A customer's 28 mm hose follows a robot's forearm to the tool. It must be held clear of the arm at two places, yet slide a little as the wrist moves.

- Each place has a flat pad with two M8 threads, 28 mm apart. Take the point midway between them as datum.
- The hose runs square to that row, its centre 88 mm above the pad.
- It is held by a bought split rubber grommet, made for a 36 mm hole in 3 mm sheet.
- The grommet's seat lies 15 to 25 mm to one side of the row, so that a key reaches the screws.
- The hose drags with up to 60 N along its own length.
- Hands and hose both rub against the edges. Wet surroundings.
- Two per robot, 3,000 a year.

The grommet settles the sheet at 3 mm. A right-angle bracket in DC01, laser-cut and folded once, then gives both the foot and the upright leg. Tumbling takes the sharp edges off, and zinc plating deals with the wet.

The bracket is 54 mm wide, which leaves 9 mm of metal on each side of the 36 mm hole. The leg ends 27 mm above the hole's centre, so the same 9 mm remains on top, and its corners are rounded to 22 mm to follow the grommet.

In the 30 mm foot the 9 mm screw holes lie 16 mm from the start of the bend. That puts the leg 19 to 22 mm from the row and keeps the screw heads off the radius.

The drag bends the foot most at the screw line: 60 N × 88 mm over the 36 mm left between and beside the holes is about 98 MPa, which this steel bears without setting.

The model, in OpenSCAD:

```openscad
// Dress bracket. The origin lies under the foot, midway along the start of the bend; the brief's datum is at (0, -16, 0).

$fn = 180;

CLEAR_8 = 9;  // clearance hole for M8

DRESS_SCREWS = [[-14, 0], [14, 0]];

SHEET_T = 3;
BEND_R = 3;
SCREW_TO_BEND = 16;
DRESS_H = 82;

w = 54;
foot = 30;
foot_fillet = 4;
leg = DRESS_H + 27;
leg_fillet = 22;
leg_hole = 36;

half = w / 2;
outer_r = BEND_R + SHEET_T;
eps = 0.1;

// A flat from the bend line along +y, with its two far corners rounded.
module outline(length, r) {
    hull() {
        translate([-half, 0])
            square([w, length - r]);
        for (sx = [-1, 1])
            translate([sx * (half - r), length - r])
                circle(r);
    }
}

module foot_plate() {
    linear_extrude(SHEET_T)
        difference() {
            mirror([0, 1])
                outline(foot, foot_fillet);
            for (p = DRESS_SCREWS)
                translate([p[0], -SCREW_TO_BEND])
                    circle(d = CLEAR_8);
        }
}

// The quarter bend, running slightly into the foot and the leg.
module bend() {
    steps = $fn / 4;
    function arc(r, a) = [r * cos(a), outer_r + r * sin(a)];

    rotate([90, 0, 90])
        linear_extrude(w, center = true)
            polygon(concat(
                [[-eps, 0]],
                [for (i = [0 : steps]) arc(outer_r, -90 + 90 * i / steps)],
                [[outer_r, outer_r + eps], [BEND_R, outer_r + eps]],
                [for (i = [0 : steps]) arc(BEND_R, -90 * i / steps)],
                [[-eps, SHEET_T]]
            ));
}

// The leg, drawn on its outer face from where the bend ends.
module leg_plate() {
    translate([0, outer_r, outer_r])
        rotate([90, 0, 0])
            linear_extrude(SHEET_T)
                difference() {
                    outline(leg, leg_fillet);
                    translate([0, DRESS_H])
                        circle(d = leg_hole);
                }
}

union() {
    foot_plate();
    bend();
    leg_plate();
}
```
